- Carries condensate, up to 0.9 litres an hour, from a tray to a sump behind it.
- Datum: rear wall of the tray's well (x = 0, rearward positive), standing water in the sump (z = 0). All lies in one upright plane.
- The tray, of rigid foam, has a 12 mm hole that starts at z = 18 and falls 0.9°.
- Walls from x = 16 to 96 and at x = 265 have slots 16 wide, open below, with their arches centred at z = 17. They are lowered over the tube once it is in place.
- From the tray to x = 249 the pan's floor under the tube is at z = 7; from there it slopes down to the sump.
- The sump's full depth begins at x = 262; its floor is at z = -7. A coil stands at x = 312.
- A rubber valve with a cuff for 12 mm tube, 10 long, goes on the end. Its lips are 20 further on and must lie under water.
- While the fan runs, the tray is under suction against the sump. A probe in the tray stops the compressor when water reaches z = 35; the tray's rim is at z = 45.
- It is flushed yearly. 300 a year.

The tube must fall all the way and end with its valve under water in a sump only 7 mm deep. I run it straight from the tray with the hole's own fall, 4 mm in 255, which keeps it within the arches of the slots and 1 mm above the pan's floor. Then one bend of about 22° turns it down into the sump.

Its axis ends at x = 277, 4 mm above the water. The valve carries on at the same slope, so its lips come to about 4 mm below the surface and still clear the floor. After the bend there are 21 mm of straight tube, enough for the 10 mm cuff.

Soft copper, 12 x 0.5 mm, bends to a 24 mm radius on the bender and stands in water without rusting. The bore of 11 mm is far more than the flow needs, but it lets slime be flushed out. At the upper end the tube reaches 2 mm into the well, and it is glued into the foam.

The part in build123d (millimetres):

```python
"""Drain tube, in the whole unit's coordinates: the brief's x = 0 is at x = 75 here, its z = 0 at z = 173, and its plane at y = -160.
The rubber valve on its mouth lets no air up it, so it fills even over a dry sump. The 35 mm from the sump's water
up to the tray's probe then outweigh 340 Pa of suction, and the 45 mm to its rim 440 Pa."""

import math
from build123d import *

DRAIN_TUBE_D, DRAIN_TUBE_Y, DRAIN_TUBE_RUN = 12, -160, ((73, 191), (328, 187), (352, 177))
DRAIN_TUBE_WALL = 0.5
CUT = Mode.SUBTRACT
DRAIN_START, DRAIN_KNEE, DRAIN_MOUTH = (Vector(x, DRAIN_TUBE_Y, z) for x, z in DRAIN_TUBE_RUN)


def setback(radius, into, out):
    """From a corner to where its bend begins."""
    return radius * math.tan(math.radians(into.get_angle(out) / 2))


def route(corners, radius=None):
    """Centre line of a bent tube; without a radius, each bend is as wide as its neighbours allow."""
    corners, edges = [Vector(corner) for corner in corners], []
    last = corners[0]
    for before, corner, after in zip(corners, corners[1:], corners[2:]):
        into, out = (corner - before).normalized(), (after - corner).normalized()
        reach = setback(radius, into, out) if radius else min((corner - before).length, (after - corner).length) / 2 - 0.5
        if (corner - into * reach - last).length > 0.001:
            edges.append(Edge.make_line(last, corner - into * reach))
        last = corner + out * reach
        edges.append(Edge.make_tangent_arc(corner - into * reach, into, last))
    return Wire([*edges, Edge.make_line(last, corners[-1])])


def drain_path():
    return route([DRAIN_START, DRAIN_KNEE, DRAIN_MOUTH], 2 * DRAIN_TUBE_D)


path = drain_path()
d = DRAIN_TUBE_D
wall = DRAIN_TUBE_WALL

with BuildPart() as line:
    with BuildSketch(Plane(path @ 0, z_dir=path % 0)):
        Circle(d / 2)
        Circle(d / 2 - wall, mode=CUT)
    sweep(path=path)

result = line.part
```
